Sliding 3 mm each way in a 16 mm bore, this spool switches air at up to 10 bar between five chambers centred at 0, 11 and 22 mm either side of the middle, each 5 mm wide with 1 mm sloped edges, and the supply in the middle must never reach an exhaust at the ends. Covers 72 mm apart stop it, the front one having a 14 mm hole and the rear one two ribs 10 mm apart, with room 13 mm deep between them; its bought seals have a 10 mm free bore, are 1.5 mm wide and 2.7 mm high once stretched into their grooves, and may use the plain bore from 25.5 to 33.6 mm at each end. An M8 eye bolt, 35 mm long from the eye's centre, pulls and pushes it with up to 650 N and clamps a bush of 10.47 mm diameter against it, whose inner end lies 25 mm from the eye's centre and 33.5 mm from the spool's middle; 4,000 a year.

Stops 72 mm apart and 6 mm of stroke put the shoulders 66 mm apart. The spool is turned from stainless 303, with all lands and grooves in one chucking, so that they stay in line.

Switching seals at 7.4 and 14.6 mm either side of the middle have their own middles 0.1 mm inside the bore's lands at mid-stroke, which closes the crossover. End seals at 29.6 mm travel from 26.6 to 32.6 mm and never leave the plain bore.

The grooves are 11 mm in diameter and 1.6 mm wide. They stretch the seals by 10%, hold them closely against the air and leave 0.2 mm of squeeze. Between them, 11 mm waists open 106 mm² to the air.

The 13 mm nose passes the front cover's hole, and the 8 mm tail, 4 mm long, goes between the rear cover's ribs. The nose's 10.5 mm socket, 2 mm deep, centres the bush, and the M8 thread behind is 12.5 mm deep for 10 mm of bolt. Two flats, 9 mm across in the middle waist, take a spanner while the bolt is tightened.

The model, in CadQuery:

```python
"""Spool."""

from math import radians, tan
import cadquery as cq

DRILL_POINT = 140  # of all blind holes
BODY_L = 72
PORT_PITCH = 22
CHAMBER_W = 5
LEAD_IN = 1
STROKE, SPOOL_D, WAIST_D, SPOOL_CHAMFER = 6, 15.9, 11, 0.4
GROOVE_D, GROOVE_W, GROOVE_LAND = 11, 1.6, 0.9  # deep and close, so that the air can't lift a seal
OVERLAP = 0.1  # at mid-stroke all four switching seals stand on their lands, so the supply never reaches an exhaust
END_SEAL, TAIL_D, TAIL_L = 29.6, 8, 4
NOSE_D, NOSE_L, SOCKET_D, SOCKET_DEPTH = 13, 2.5, 10.5, 2  # the socket centres the detent bush
FLATS, FLAT_L, FLAT_R = 9, 7, 2  # for the spanner that holds it while the eye bolt is tightened
M8 = 8
M8_DRILL = 6.8
SPOOL_THREAD = 12.5
SPOOL_DRILL = 15
SPOOL_CENTRE = 8.4
SEAL_REACH = CHAMBER_W / 2 + LEAD_IN + OVERLAP
SEAL_X = [PORT_PITCH / 2 - SEAL_REACH, PORT_PITCH / 2 + SEAL_REACH, END_SEAL]
SEALS = sorted(side * x for x in SEAL_X for side in (-1, 1))
SHOULDER = BODY_L / 2 - STROKE / 2  # shoulders and nose, from the spool's middle
SPOOL_NOSE = -SHOULDER - NOSE_L
WAISTS = [(SEALS[k] + GROOVE_W / 2 + GROOVE_LAND, SEALS[k + 1] - GROOVE_W / 2 - GROOVE_LAND) for k in (0, 2, 4)]


def cylinder(d, z0, z1):
    """A cylinder on the spool's axis, from z0 to z1."""
    return cq.Workplane("XY", origin=(0, 0, z0)).circle(d / 2).extrude(z1 - z0)


def ring(d, z0, z1):
    """The cutter that turns the spool down to d, from z0 to z1."""
    return cq.Workplane("XY", origin=(0, 0, z0)).circle(SPOOL_D).circle(d / 2).extrude(z1 - z0)


spool = cylinder(SPOOL_D, -SHOULDER, SHOULDER)
for z0, z1 in WAISTS:
    spool = spool.cut(ring(WAIST_D, z0, z1))
spool = spool.edges(cq.selectors.RadiusNthSelector(-1)).chamfer(SPOOL_CHAMFER)
for z in SEALS:
    spool = spool.cut(ring(GROOVE_D, z - GROOVE_W / 2, z + GROOVE_W / 2))
spool = spool.union(cylinder(NOSE_D, SPOOL_NOSE, -SHOULDER)).union(cylinder(TAIL_D, SHOULDER, SHOULDER + TAIL_L))

# the socket and, from its floor, a blind tapped hole with a countersink and the drill's point
floor = SPOOL_NOSE + SOCKET_DEPTH
bore = (
    cq.Workplane("XZ")
    .polyline(
        [
            (0, SPOOL_NOSE),
            (SOCKET_D / 2, SPOOL_NOSE),
            (SOCKET_D / 2, floor),
            (SPOOL_CENTRE / 2, floor),
            (M8 / 2, floor + (SPOOL_CENTRE - M8) / 2),
            (M8 / 2, floor + SPOOL_THREAD),
            (M8_DRILL / 2, floor + SPOOL_THREAD),
            (M8_DRILL / 2, floor + SPOOL_DRILL),
            (0, floor + SPOOL_DRILL + M8_DRILL / 2 / tan(radians(DRILL_POINT / 2))),
        ]
    )
    .close()
    .revolve(360, (0, 0, 0), (0, 1, 0))
)

flats = (
    cq.Workplane("YZ")
    .pushPoints([(-FLATS / 2 - FLAT_R, 0), (FLATS / 2 + FLAT_R, 0)])
    .slot2D(FLAT_L + 2 * FLAT_R, 2 * FLAT_R, 90)
    .extrude(WAIST_D / 2, both=True)
)

result = spool.cut(bore).cut(flats)
```
